Behind a robot's tool flange sits a piece that joins the flange to the last joint and shelters a small circuit board. Yearly need: 1,000.

Datum: the joint's output face, z toward the tool.

- Output ring: 32 mm pilot reaching back from z = 0, eight M3 on a 24 mm circle, a 2 mm dowel at 22.5°, wires through the middle in a 16 mm rubber bush, whose collar, 17.7 mm across and 1.5 mm thick, lies against the ring.
- Lip seal 61 mm outside, 5 mm wide, front at z = −2.5.
- Tool flange: bore 77 H7, seating at z = 15, six M3 on a 70 mm circle from 30°, a 3 mm dowel at 180°.
- Board: 58 mm across, three M2.5 holes on a 46 mm circle at 60°, 180° and 300°, live copper underneath.
- Socket: M10 body entering radially at 0°, z = 9, to a radius of 34 mm, with wires behind it.

The joint peaks at 28 N m, and the tool weighs up to 5 kg.

Everything here is concentric except the socket and the board's seats, so I turn the hub from 6061 and then mill those.

The rear has a 61 mm seal seat and a 32.03 mm pilot. Eight M3 screws through a 5 mm web grip 8 × 2,200 × 0.15 × 0.012 = 32 N m, just over the 28 N m peak. Their heads end at z = 8, so I put the board at 8.5.

The board rests on a ledge inside a 64 mm bore. Under the board the ledge is sunk by 1 mm except at three 6 mm seats, which keeps the copper off the metal.

The outside is 76.94 mm, so the flange slips on by hand. The rim left round the board is 6.5 mm thick and takes the flange's M3 threads.

A 12 mm wide notch, open at the front with its floor at z = 3.5, clears the socket. It runs in to a radius of 26 mm for the wires.

The part in build123d (millimetres):

```python
"""Tool hub."""

import math
from types import SimpleNamespace as Sizes
from build123d import *

HERE = Location()
PLAY = 0.03
SLIP = 0.06
EASY = 0.1
LEAD = 0.5  # lead-in chamfers
PILOT_H = 2.5
SKIRT = 8
FLANGE_BODY = 63
FLANGE_T = 6
REAR_T = 7
PILLAR_H = 4
READER_GAP = 3.5
READER_T = 1.5
END_T = 3.5
RACE_LIP_T = 0.8
PIN_D = 3
EDGE = 0.3
COLLAR_H = 1.5
TOOL_BOARD_PCD = 46
TOOL_BOARD_SCREWS = [60, 180, 300]


def joint(**given):
    """A joint's sizes, with the levels of its stack."""
    j = Sizes(**given)
    j.race_z = 0.5 - j.ring_h  # where the bearing's outer ring seats
    j.top_z = j.race_z + 2  # the gear housing's front, and where a wrist joint's flange seats in its link
    j.flange_z = j.top_z - FLANGE_T
    j.boss_z = -j.ring_h - j.boss_t  # the floor of the flexible cup
    j.seat_z = -j.ring_h - j.cup  # the circular spline's two faces
    j.spline_z = j.seat_z - j.spline_w
    j.cam_z = j.spline_z + 1  # the wave generator's rear face
    j.front_z = j.spline_z - j.setback  # the front rotor bearing's front face
    j.seal_z = j.front_z + 1 + j.seal_w  # the shaft seal's front face
    j.hub_z = j.seal_z + 0.5  # the wave generator's shoulder
    j.stack_z = j.front_z - j.ball_w - 4.5  # the stator's shoulder
    j.rear_z = j.stack_z - j.room - j.coil - 1  # the rear flange's two faces
    j.brake_z = j.rear_z - REAR_T
    j.spring_z = j.brake_z + 1.5 + j.spring_h  # the rear rotor bearing's rear face
    j.coder_z = j.brake_z - j.brake_h
    j.reader_z = j.coder_z - READER_GAP
    j.end_z = j.reader_z - READER_T - END_T  # the end cap's back
    j.board_z = j.end_z - PILLAR_H
    j.step_z = j.spline_z - j.step
    j.tube_z = (j.end_z - RACE_LIP_T, j.front_z + j.tube_up)
    j.brake_d = j.stator_d + 1
    j.magnet_d = j.coder_d + 9  # the motor's magnet ring, over which the brake draws off
    return j


WRIST_MOTOR = dict(drive="Wrist", stator_d=50, gap_d=35, rotor_bore=26, room=14, coil=4, barrel_d=56, ball_d=17, ball_mid=19.9, ball_od=26, ball_w=5, spring_h=1.4, spring_t=0.3, spring_id=21.4, cam_bore=15, cam_l=6, shaft_bore=12,
                   brake_h=12, brake_bore=16, brake_pcd=42, brake_screw=22, brake_nm=0.4, coder_bore=15, coder_d=16, reader_d=35, reader_m=2, tube_d=10, tube_up=39, seal_d=23, seal_w=3, phase_wires=1,
                   steady=Sizes(ball_d=12, ball_mid=14.2, ball_od=18, ball_w=4))
SMALL = joint(name="Small", size=14, torques=(7.8, 11, 28), ring_d=55, ring_h=16.5, race_r=16.5, roller=3, rows=(0,), bearing=(3.6, 35), face_d=32, out_pcd=24, out_n=8, out_m=3, out_l=10, web=5, dowel=2, dowel_l=8,
              spline_d=50, spline_w=6, bolt_pcd=44, bolt_n=6, bolt_m=3, bolt_l=40, pitch_d=35.56, cup=18.5, cup_t=0.4, boss_d=24.5, boss_t=3, shim=0, boss_bore=11, boss_pcd=18, boss_n=6, boss_m=4, clamp_t=2.5, boss_l=12,
              body_d=FLANGE_BODY, cup_room=38, collar_d=0, step=2.5, setback=3.5, stack=8, motor_nm=0.25, grams=(45, 18, 27, 125, 85, 40, 43, 32), **WRIST_MOTOR)
TOOL_HUB_D, TOOL_HUB_BORE, TOOL_HUB_H, TOOL_LEDGE, TOOL_PCD, TOOL_N, TOOL_SOCKET_Z = 77, 64, 15, 8.5, 70, 6, 9  # tool hub
TOOL_RELIEF_D, TOOL_SEAT_D, TOOL_RELIEF = 62, 6, 1  # its ledge is sunk round three bosses, so that the tool board's copper stands clear of it
PITCH = {2: 0.4, 2.5: 0.45, 3: 0.5, 4: 0.7, 5: 0.8, 6: 1, 8: 1.25, 10: 1.5, 12: 1.75}
CLEAR = {2.5: 2.9, 3: 3.4, 4: 4.5, 5: 5.5, 6: 6.6, 8: 9, 10: 11, 12: 14}


def chamfered(points):
    """The corners of an outline; a negative third number breaks that corner."""
    out = []
    for k, p in enumerate(points):
        if len(p) == 3 and p[2] < 0:
            for q in (points[k - 1], points[(k + 1) % len(points)]):
                share = -p[2] / math.dist(p[:2], q[:2])
                out.append((p[0] + (q[0] - p[0]) * share, p[1] + (q[1] - p[1]) * share))
        else:
            out.append(p)
    return out


def outline(points, plane=Plane.XY):
    """A closed sketch through (u, v) corners; a positive third number rounds that corner."""
    points = chamfered([p for p, q in zip(points, [*points[1:], points[0]]) if math.dist(p[:2], q[:2]) > 0.001])
    with BuildSketch(plane) as sketch:
        with BuildLine():
            Polyline(*[p[:2] for p in points], close=True)
        make_face()
        for u, v, radius in (p for p in points if len(p) == 3):
            fillet(sketch.vertices().sort_by_distance((u, v, 0))[0], radius)
    return sketch.sketch


def meridian(at):
    return Plane(at * Plane.XZ.location)


def axis_of(at):
    return Axis(at.position, Plane(at).z_dir)


def spin(points, at=HERE, mode=Mode.ADD):
    """Revolves half a section, given as (r, z) corners, about the z of its place."""
    revolve(outline(points, meridian(at)), axis_of(at), mode=mode)


def circle_of(pcd, angles, z=0.0, at=HERE, turn=HERE):
    """Places on a circle; angles is a list, or (count, first angle)."""
    if isinstance(angles, tuple) and len(angles) == 2:
        angles = [angles[1] + 360 * k / angles[0] for k in range(angles[0])]
    return [at * Rot(0, 0, a) * Pos(pcd / 2, 0, z) * turn for a in angles]


def drilled(places, d, depth, **more):
    """Holes that go from each place down its -z. through: they break out at depth. bore: (d, depth) of a counterbore. sink: d of a countersink. above: how far metal stands over the place."""
    return Sizes(**{**dict(places=places, d=d, depth=depth, through=True, thread=0, pitch=0, reamed=False, bore=None, sink=0, above=0.0), **more})


def tapped(places, m, depth, through=False, pitch=None, **more):
    return drilled(places, m, depth, through=through, thread=m, pitch=pitch or PITCH[m], **more)


def drill_depth(h):
    """How deep the drill of a blind hole goes at its full diameter."""
    return h.depth + (1.5 * h.pitch + 0.2 if h.thread else 0.8 if h.reamed else 0)


def drill_size(h):
    return round(h.d - h.pitch + 0.001, 2 if h.d < 3 else 1) if h.thread else round(h.d - 0.2, 1) if h.reamed else h.d


def drill(holes):
    """Cuts patterns of holes in the piece that is being built."""
    for h in holes:
        r, core, top = h.d / 2, drill_size(h) / 2, h.above + 0.2
        mouth = [(h.bore[0] / 2, top), (h.bore[0] / 2, -h.bore[1]), (r, -h.bore[1])] if h.bore else [(h.sink / 2 + top, top), (r, r - h.sink / 2)] if h.sink else [(r, top)]
        end = [(r, -h.depth - 0.3), (0, -h.depth - 0.3)] if h.through else [(r, -h.depth), *([(core, -h.depth), (core, -drill_depth(h))] if core < r else []), (0, -drill_depth(h) - 0.6 * core)]
        with BuildPart(mode=Mode.PRIVATE) as cutter:
            spin([(0, top), *mouth, *end])
        add([place * cutter.part for place in h.places], mode=Mode.SUBTRACT)


def output_holes(j, at=HERE):
    """The screws by which a link's web sits on a joint's output ring, and the dowel that clocks it."""
    return [drilled(circle_of(j.out_pcd, (j.out_n, 0), j.web, at), CLEAR[j.out_m], j.web), drilled(circle_of(j.out_pcd, [180 / j.out_n], j.web, at), j.dowel + EASY, j.web)]


def output_steps(j):
    """Seal seat, pilot, seat of the cable bush's collar, and cable hole of that web, seen from the joint."""
    return [(j.ring_d + 6, -PILOT_H, LEAD), (j.face_d + PLAY, 0, 0.3), (j.tube_d + 8, COLLAR_H, 0), (j.tube_d + 6, j.web + 2, 0)]


def pin_hole(places, depth, through=False, **more):
    """Takes the free end of a dowel that clocks a piece."""
    return drilled(places, PIN_D + EASY, depth, through=through, **more)


def web_section(j):
    """The underside of a turned piece that sits on an output ring, from its seal seat in to its cable hole."""
    seal, pilot, collar, hole = (d for d, _, _ in output_steps(j))
    return [(seal / 2, -SKIRT, -LEAD), (seal / 2, -PILOT_H), (pilot / 2, -PILOT_H, -EDGE), (pilot / 2, 0), (collar / 2, 0, -EDGE), (collar / 2, COLLAR_H), (hole / 2, COLLAR_H), (hole / 2, j.web, -EDGE)]


def tool_hub_section():
    side, room = (TOOL_HUB_D - SLIP) / 2, TOOL_BOARD_PCD / 2 - 4
    return [*web_section(SMALL), (room, SMALL.web), (room, TOOL_LEDGE, -EDGE), (TOOL_HUB_BORE / 2, TOOL_LEDGE), (TOOL_HUB_BORE / 2, TOOL_HUB_H, -EDGE), (side, TOOL_HUB_H, -LEAD), (side, -SKIRT, -EDGE)]


def tool_hub_holes():
    return [*output_holes(SMALL), tapped(circle_of(TOOL_PCD, (TOOL_N, 30), TOOL_HUB_H), 3, 6.2), pin_hole(circle_of(TOOL_PCD, [180], TOOL_HUB_H), 5), tapped(circle_of(TOOL_BOARD_PCD, TOOL_BOARD_SCREWS, TOOL_LEDGE), 2.5, 5.2)]


SOCKET_NOTCH = (30, 12, TOOL_SOCKET_Z - 5.5)  # x 2 mm short of its round end's centre, width, floor

x, w, floor = SOCKET_NOTCH
with BuildPart() as hub:
    spin(tool_hub_section())
    with BuildSketch(Plane.XY.offset(TOOL_LEDGE)):
        Circle(TOOL_RELIEF_D / 2)
        with Locations(*circle_of(TOOL_BOARD_PCD, TOOL_BOARD_SCREWS)):
            Circle(TOOL_SEAT_D / 2, mode=Mode.SUBTRACT)
    extrude(amount=-TOOL_RELIEF, mode=Mode.SUBTRACT)
    with BuildSketch(Plane.XY.offset(floor)):
        SlotCenterPoint((x + 10, 0), (x + 2, 0), w)
    extrude(amount=TOOL_HUB_H, mode=Mode.SUBTRACT)
    drill(tool_hub_holes())

result = hub.part
```
